A liquid separator hangs under a level sheet-metal holder on a laboratory vacuum pump, and this part keeps it there. The separator's spigot, in glass-filled polypropylene, comes up through a 30.5 mm hole in the sheet. With the sheet's top face as datum, its M30 x 1.5 thread stands 8 mm high. A hose nozzle up to 16 mm across rises from the middle of the spigot and must stay free. The sheet is flat for 31.5 mm all round the axis.

The part carries the separator's load down onto the sheet: 100 N when someone pushes a hose onto the nozzle, plus 10 N for the hose and a full flask. It works in rooms of 10 to 40 °C, where solvent or dilute HCl may drip on it. There are two separators on a pump, and we build 1,500 pumps a year.

The nozzle has to pass through the middle, so this is an open ring with an M30 x 1.5 thread right through. It is injection moulded with its thread, which saves a cutting operation on 3,000 a year. Glass-filled polypropylene is also the spigot's material, so the two threads expand alike as the room warms. It resists dilute HCl, and the glass slows creep under the clamping load.

The ring is 8 mm high and so uses all of the exposed thread, 8 / 1.5 = 5.3 turns. Its foot is 37 mm across without the ribs, which leaves a 3.25 mm wide band on the sheet outside the 30.5 mm hole. The full load presses there with 110 N / 345 mm² = 0.3 MPa.

The outside tapers by 2° a side to leave the mould. Its top edge is rounded to 1 mm. A smooth outside would give no hold: the ring would turn with the threaded core as that unscrews from the mould, and wet fingers would slip on it when they tighten it. So the ring has twelve upright ribs round the outside, 2 mm wide at the foot and 1 mm proud, with the same taper; at 39 mm across they still stand well within the flat of the sheet.

The model, in OpenSCAD:

```openscad
// Ring nut.

$fn = 96;

eps = 0.01;
RING_NUT_D = 37;
RING_NUT_H = 8;
RING_THREAD = 30;
RING_NUT_DRAFT = 2;
RING_NUT_FILLET = 1;
RIBS = 12;
RIB_W = 2;      // at the foot
RIB_PROUD = 1;

// A drafted round of diameter d at the base, narrowing upward, with its top edge rounded.
module tapered(d, h, draft, fillet) {
    steps = 24;
    z = h - fillet;
    r = d / 2 - z * tan(draft) - fillet / cos(draft);
    arc = [for (i = [0 : steps])
        let (a = draft + (90 - draft) * i / steps)
        [r + fillet * cos(a), z + fillet * sin(a)]];

    rotate_extrude()
        polygon(concat([[0, 0], [d / 2, 0]], arc, [[0, h]]));
}

// Upright ribs: they keep the ring from turning with the mould's threaded core, and give fingers a hold.
module ribs() {
    d = RING_NUT_D + 2 * RIB_PROUD;
    narrowing = 1 - 2 * RING_NUT_H * tan(RING_NUT_DRAFT) / RIB_W;

    intersection() {
        tapered(d, RING_NUT_H, RING_NUT_DRAFT, RING_NUT_FILLET);
        for (i = [1 : RIBS / 2])  // each bar makes two opposite ribs
            rotate(i * 360 / RIBS)
                linear_extrude(height = RING_NUT_H, scale = [1, narrowing])
                    square([d + 1, RIB_W], center = true);
    }
}

difference() {
    union() {
        tapered(RING_NUT_D, RING_NUT_H, RING_NUT_DRAFT, RING_NUT_FILLET);
        ribs();
    }
    translate([0, 0, -eps])
        cylinder(r = RING_THREAD / 2, h = RING_NUT_H + 2 * eps);
}
```
